- First gear of a robot's last wrist axis, on the motor's shaft.
- Zero: the motor's flange face; lengths run along the shaft.
- Shaft: 24 mm diameter, 50 mm long, with an 8 mm key from 16 to 46 mm. The motor's own spigot and oil seal end at 4 mm and must stay clear.
- Mating wheel: module 2, 70 teeth, 18 mm wide, from 23.7 to 41.7 mm; axis 105 mm away.
- Motor and pinion go in together through a 110 mm hole.
- Torque 12 N m rated, about 17 N m at peak; 3,900 rpm, reversing all day, in grease.
- 200 a year.

With 70 teeth opposite and 105 mm between the axes, the pinion gets 2 × 105 / 2 − 70 = 35 teeth. It is 74 mm across the tips and passes the 110 mm hole with room to spare.

Peak torque gives 17 / 0.035 = 490 N at the teeth, about 37 MPa at their root over 18 mm of width. Strength is no concern, but wear from constant reversing is. So the blank is 42CrMo4, hobbed and induction-hardened at the teeth.

A 40 mm hub reaches back to 10 mm, which lengthens the grip on the shaft to 30 mm between the bore's chamfers and still leaves 6 mm to the motor's spigot. The keyway is broached right through. The bore is ground last, 0.04 mm under the shaft, and the pinion is shrunk on warm: a loose key would hammer at every reversal.

The model, in CadQuery:

```python
"""J6 pinion."""

import math
import cadquery as cq


def polar(radius, angle):
    return radius * math.cos(math.radians(angle)), radius * math.sin(math.radians(angle))


BACKLASH = 0.06                              # of the module


def flank(module, teeth, backlash=BACKLASH):
    """Radius and half angle of an involute tooth at its root, its flank's start, middle and tip."""
    pitch = module * teeth / 2
    base, root, tip = pitch * math.cos(math.radians(20)), pitch - 1.25 * module, pitch + module
    involute = lambda r: math.tan(math.acos(base / r)) - math.acos(base / r)
    half = lambda r: math.degrees((math.pi / 2 - backlash) / teeth + involute(pitch) - involute(max(r, base)))
    start = max(root, base)
    return [(r, half(r)) for r in (root, start, 0.55 * start + 0.45 * tip, tip)]


def toothed(module, teeth, plane):
    root, start, middle, tip = flank(module, teeth)
    outline = plane
    for k in range(teeth):
        at = lambda p, side: polar(p[0], 360 * k / teeth + side * p[1])
        outline = outline.lineTo(*at(root, -1)) if k else outline.moveTo(*at(root, -1))
        outline = (
            outline.lineTo(*at(start, -1))
            .threePointArc(at(middle, -1), at(tip, -1))
            .lineTo(*at(tip, 1))
            .threePointArc(at(middle, 1), at(start, 1))
            .lineTo(*at(root, 1))
        )
    return outline.close()


WRIST_BORE = 24 - 0.04
CASE_REAR, MOTOR_PLATE = 190, 20
WRIST_MODULE = 2
PINION_TEETH = 35
GEAR_WIDTH = 18
END_PLAY = 0.3
GEAR_X = CASE_REAR + 4 - END_PLAY

start = GEAR_X - (CASE_REAR - MOTOR_PLATE)
end = start + GEAR_WIDTH

teeth = toothed(WRIST_MODULE, PINION_TEETH, cq.Workplane("XY", origin=(0, 0, start))).extrude(GEAR_WIDTH)
hub = cq.Workplane("XY", origin=(0, 0, 10)).circle(20).extrude(start - 10).faces("<Z").edges().chamfer(1)

# bore, with a lead-in at both ends
bore = (
    cq.Workplane("XZ")
    .polyline([(0, 10), (13, 10), (WRIST_BORE / 2, 11), (WRIST_BORE / 2, end - 0.5), (12.5, end), (0, end)])
    .close()
    .revolve(360, (0, 0), (0, 1))
)
keyway = cq.Workplane("XY", origin=(0, 0, 10)).box(15.3, 8, end - 10, centered=(False, True, False))

result = teeth.union(hub).cut(bore).cut(keyway)
```
